A frameless motor in a powered knee needs a housing that holds its stator, carries off its heat and joins the two end shields. z runs from the inner shield's face.
- Stator: 85 mm outside, 26 mm long, bonded with 0.06 mm for the adhesive, at z 3 to 29. Its windings stand out 4.5 mm at each end, up to 39.8 mm radius.
- Inner shield: an 85 mm recess, and four M2.5 screws on a 90 mm circle.
- Outer shield at z 35: an 85 mm rim, 1.5 mm long, and eight M2.5 screws on the same circle.
- Three 2.2 mm leads and one of 2.5 mm leave sideways at the outer end, between two screws.
- Room: 96.2 mm across.
- Torque 8.3 N m at peak.
- Quantity: four a year.

Heat and roundness decide this part. Aluminium conducts well, and turning from 7075-T6 tube gives a true bore at this small number. The seat is 85.06 mm and runs from the open end to a shoulder at z 3, so the stator drops in against a stop. The shoulder's 82.2 mm bore lets the windings through. The outer shield's rim centres in the same seat, which keeps that bearing true to the stator.

At the inner end an 84.9 mm spigot, 2 mm long, enters the shield's recess. The outside is 95 mm, to leave room for M2.5 threads on the 90 mm circle. Five grooves, 2.5 mm wide, make cooling fins. They lie between z 8.25 and 26.75, clear of the drilled holes from both ends, and leave 1.5 mm of wall over the stator. A notch 12 mm wide lets the four leads out side by side.

CAD program (CadQuery, mm):

```python
"""Knee motor housing."""

import math
import cadquery as cq


def polar(radius, angle):
    return radius * math.cos(math.radians(angle)), radius * math.sin(math.radians(angle))


def circle_of(radius, count, first=0):
    return [polar(radius, first + k * 360 / count) for k in range(count)]


PITCH = {2.5: 0.45, 3: 0.5, 4: 0.7, 5: 0.8, 6: 1.0, 8: 1.25}
LEAD_IN = 0.3
SPIGOT_PLAY = 0.1
STATOR_D = 85
STACK_AT = 3
BOND_GAP = 0.06
BARREL_R, BARREL_LENGTH, BARREL_SPIGOT, BARREL_SHOULDER_R = 47.5, 35, 2, 41.1
FIN_ROOT_R, FIN_GROOVE, FIN_GROOVES = 44, 2.5, [8.25 + 4 * k for k in range(5)]
MOTOR_BOLT_R = 45
MOUNT_SCREWS, COVER_SCREWS = circle_of(MOTOR_BOLT_R, 4, 22.5), circle_of(MOTOR_BOLT_R, 8, 22.5)
LEAD_NOTCH = (12, 5.8)  # wide, deep; it faces -y


def spin(profile):
    """Revolves a profile of (radius, z) about z."""
    return cq.Workplane("XZ").polyline(profile).close().revolve(360, (0, 0), (0, 1))


def thread(size, depth):
    """A blind threaded hole down from z = 0, with its core drilled deeper."""
    r, core = size / 2, round(size - PITCH[size], 2) / 2
    drilled = depth + 3.5 * PITCH[size]
    tip = drilled + core * math.tan(math.radians(20))
    return spin([(0, 0), (r, 0), (r, -depth), (core, -depth), (core, -drilled), (0, -tip)])


def holes(tool, points, z):
    """One tool at each point (x, y) of the height z."""
    return (
        cq.Workplane("XY", origin=(0, 0, z))
        .pushPoints(points)
        .eachpoint(lambda loc: tool.val().moved(loc), useLocalCoordinates=True)
    )


STATOR_SEAT_R = (STATOR_D + BOND_GAP) / 2
SPIGOT_R = (STATOR_D - SPIGOT_PLAY) / 2
BARREL_OUTSIDE = [
    (SPIGOT_R - LEAD_IN, -BARREL_SPIGOT),
    (SPIGOT_R, -BARREL_SPIGOT + LEAD_IN),
    (SPIGOT_R, 0),
    (BARREL_R, 0),
    (BARREL_R, BARREL_LENGTH - LEAD_IN),
    (BARREL_R - LEAD_IN, BARREL_LENGTH),
]
BARREL_INSIDE = [
    (STATOR_SEAT_R + 0.4, BARREL_LENGTH),
    (STATOR_SEAT_R, BARREL_LENGTH - 0.4),
    (STATOR_SEAT_R, STACK_AT),
    (BARREL_SHOULDER_R, STACK_AT),
    (BARREL_SHOULDER_R, -BARREL_SPIGOT),
]


def motor_housing_turning():
    turning = spin(BARREL_OUTSIDE + BARREL_INSIDE)
    for z in FIN_GROOVES:
        groove = (
            cq.Workplane("XY", origin=(0, 0, z))
            .circle(BARREL_R + 1)
            .circle(FIN_ROOT_R)
            .extrude(FIN_GROOVE)
        )
        turning = turning.cut(groove)
    return turning


wide, deep = LEAD_NOTCH
notch = cq.Workplane("XY").box(wide, BARREL_R + 1, deep, centered=(True, False, False)).translate(
    (0, -BARREL_R - 1, BARREL_LENGTH - deep)
)
cover_thread = thread(2.5, 6)
mount_thread = thread(2.5, 5).rotate((0, 0, 0), (1, 0, 0), 180)

result = (
    motor_housing_turning()
    .cut(notch)
    .cut(holes(cover_thread, COVER_SCREWS, BARREL_LENGTH))
    .cut(holes(mount_thread, MOUNT_SCREWS, 0))
)
```
